A serving robot's hub motor needs a cover that closes the inboard side of its turning drum and carries one of the wheel's two bearings. From the joint face with the drum, the bearing (35 mm outside, 10 mm wide, turning outer ring) lies 0 to 10 mm inboard, and an encoder ring of 108 mm outside, 84 mm inside and 3 mm thickness lies 0 to 3 mm outboard and must run true to the bearing; the drum offers a 114 mm bore and six M4 threads on a 124 mm circle. A fixed 17 mm axle passes through, a fixed holder begins 16 mm inboard, the bearing brings about 180 N in bumps, floor dust and mop water must be kept out, and the yearly need is 6,000.

Trueness decides this part: drum, bearing and encoder ring must share one axis. At 6,000 a year I die-cast it in A380 and turn only the faces that matter, leaving 0.5 mm of stock on them. The bearing seat and the 108 mm ring seat are bored in one set-up.

The ring nests inside a 3 mm high spigot, whose outside, at 113.96 mm, centres the cover in the drum. One step thus serves both parts and also makes a longer way in for dirt. The bearing seat is 34.98 mm, a press fit, because the outer ring turns under the load and would creep in a loose seat.

The disc is 4 mm thick with six 4.5 mm holes. Its hub reaches 13.5 mm inboard, 2.5 mm short of the fixed holder. Behind the bearing the hub closes in to about 1 mm round the axle, to shield the bearing's seal. The outside is powder coated against mop water.

The model, in FreeCAD:

```python
"""Side cover. The seats of code ring and bearing are bored in one set-up.

The joint face with the drum lies at z = -27, and z points outboard along the axle.
"""

import math
import FreeCAD as App
import Part
from FreeCAD import Vector

CLEAR = {3: 3.4, 4: 4.5, 5: 5.5, 6: 6.6, 8: 9}
FLANGE_R = 67
MAGNET_R = 57
SEAT_R = (35 - 0.016) / 2
HUB_R = 22
BOLT_R = 62
DRUM_FACE = -27
FLANGE_T = 4
SPIGOT_H = 3
INNER_BEARING = (-37, -27)
SPIGOT_R = MAGNET_R - 0.02
CODE_SEAT_R = 54
CAST_STOCK = 0.5


def cos(degrees):
    return math.cos(math.radians(degrees))


def polar(radius, degrees):
    return radius * cos(degrees), radius * cos(degrees - 90)


def turned(points, blends=(), radius=1):
    """A profile of (radius, z) revolved about z, with the corners in blends rounded."""
    profile = Part.makePolygon([Vector(x, 0, z) for x, z in [*points, points[0]]])
    part = Part.Face(profile).revolve(Vector(0, 0, 0), Vector(0, 0, 1), 360)
    if blends:
        corners = [Vector(x, 0, z) for x, z in blends]
        edges = [e for e in part.Edges if len(e.Vertexes) == 1
                 and any(e.Vertexes[0].Point.distanceToPoint(c) < 1e-4 for c in corners)]
        part = part.makeFillet(radius, edges)
    return part


def holes(*patterns):
    """Circles from pairs of places and diameter. Tapped holes are drawn at the major diameter."""
    return Part.Compound([Part.Face(Part.Wire(Part.makeCircle(d / 2, Vector(x, y, 0))))
                          for places, d in patterns for x, y in places])


COVER_SCREWS = [polar(BOLT_R, 60 * k) for k in range(6)]
CODE_SEAT_ROOT = (CODE_SEAT_R - CAST_STOCK - 0.2, DRUM_FACE + CAST_STOCK)


def side_cover_inside():
    """The cover's inner face as cast, from the rim to the axle."""
    land, seat, floor, spigot = DRUM_FACE + CAST_STOCK, SEAT_R - CAST_STOCK, INNER_BEARING[0], DRUM_FACE + SPIGOT_H
    return [(FLANGE_R, land), (MAGNET_R + 0.8, land), (MAGNET_R + CAST_STOCK, spigot), (CODE_SEAT_R - CAST_STOCK, spigot), CODE_SEAT_ROOT, (seat, land),
            (seat - 0.5, floor + CAST_STOCK), (14, floor + CAST_STOCK), (13.5, floor - 1), (9.6, floor - 1), (9.4, floor - 3.5)]


def side_cover_casting():
    back = DRUM_FACE - FLANGE_T
    return turned([*side_cover_inside(), (HUB_R - 2, INNER_BEARING[0] - 3.5), (HUB_R + 1, back), (FLANGE_R - 0.3, back)], [(HUB_R + 1, back), CODE_SEAT_ROOT])


spigot, r = DRUM_FACE + SPIGOT_H, SPIGOT_R
cover = side_cover_casting()
cover = cover.cut(turned([(80, DRUM_FACE), (r, DRUM_FACE), (r, spigot - 0.5), (r - 1, spigot + 0.5), (80, spigot + 0.5)]))
cover = cover.cut(turned([(0, INNER_BEARING[0]), (SEAT_R, INNER_BEARING[0]), (SEAT_R, DRUM_FACE - 0.5), (SEAT_R + 0.5, DRUM_FACE),
                          (CODE_SEAT_R, DRUM_FACE), (CODE_SEAT_R, spigot - 0.5), (CODE_SEAT_R + 1, spigot + 0.5), (0, spigot + 0.5)]))
cover = cover.cut(holes((COVER_SCREWS, CLEAR[4])).extrude(Vector(0, 0, -50)))

result = cover.removeSplitter()
Part.show(result)
```
